A piston screws into the end of a hollow rod, and when tight it must stand at the right angle to the rod's far end, within 2°, so that a grease nipple on it meets a port in the outer tube. We set that angle with a ring clamped between the piston's shoulder and the rod's end.

The rod is 70 mm outside and has a 62.2 mm seat. The piston's pilot is 62.18 mm and the thread is M62 × 2. A crush tube with a 70.4 mm bore slides over the joint and must pass. The space between the faces is 2 mm nominal, and may end up to 1 mm less, since the threads may start at any angle. The cross bore at the rod's far end is the same after half a turn, so the fitter has at most 180°, or 1 mm, to take off after a trial fit.

Tightening clamps the ring with 47 kN, and an overrun adds 100 kN of push. Thirty a year.

On a 2 mm pitch, 2° of turn is 2 × 2/360 = 0.011 mm of thickness. So the ring has to be ground to suit each leg, and it must not creep afterwards.

I saw it from S355 tube and grind both faces parallel. Steel keeps its thickness under the clamp: the ring's area is 751 mm², so 47 + 100 kN presses it with 196 MPa, well below yield.

The outside is 70 mm, flush with the rod, and the crush tube slides over both. The bore is 62.8 mm. That clears the pilot by 0.3 mm all round, so the ring never disturbs the fit that centres the piston. Slipped fully to one side it would stand 0.1 mm in the crush tube's way, so the fitter centres it before tightening.

The ring goes to the fitter 2 mm thick, as drawn, and he grinds it to between 1 and 2 mm. Half a turn is 1 mm, so some thickness in that range suits every leg. The part has no other features, which lets the fitter lay it flat on a magnetic chuck either way up.

The part in build123d (millimetres):

```python
"""Timing shim."""

import math
from build123d import *

ROD_D = 70
TIMING_T = 2
TIMING_BORE = 62.8


def contour(rows):
    """A turned outline with its chamfers and radii worked in: (point, centre of the arc that leads to it, or None), in radius and height."""
    points = [Vector(row[0] / 2, row[1]) for row in rows]
    found = []
    for k, (row, point) in enumerate(zip(rows, points)):
        if len(row) == 2:
            found.append((point, None))
            continue
        back, on = (points[k - 1] - point).normalized(), (points[k + 1] - point).normalized()
        half = math.acos(back.dot(on)) / 2
        reach = row[2] if row[2] > 0 else -row[2] / math.tan(half)
        centre = None if row[2] > 0 else point + (back + on).normalized() * (-row[2] / math.sin(half))
        found += [(point + back * reach, None), (point + on * reach, centre)]
    return [step for k, step in enumerate(found) if k == 0 or (step[0] - found[k - 1][0]).length > 1e-6]


def half_section(outside, inside=()):
    """The sketch of a turned piece; both outlines run upward."""
    steps = contour([*outside, *inside[::-1], outside[0]])
    with BuildSketch(Plane.XZ) as sketch:
        with BuildLine():
            for (start, _), (end, centre) in zip(steps, steps[1:]):
                if centre is None:
                    Line(start, end)
                else:
                    ThreePointArc(start, centre + ((start + end) / 2 - centre).normalized() * (start - centre).length, end)
        make_face()
    return sketch.sketch


def band(d, bore, low, high):
    """The sketch of a plain ring, disc or groove."""
    return half_section([(bore, low), (d, low), (d, high), (bore, high)])


with BuildPart() as shim:
    revolve(band(ROD_D, TIMING_BORE, 0, TIMING_T))

result = shim.part
```
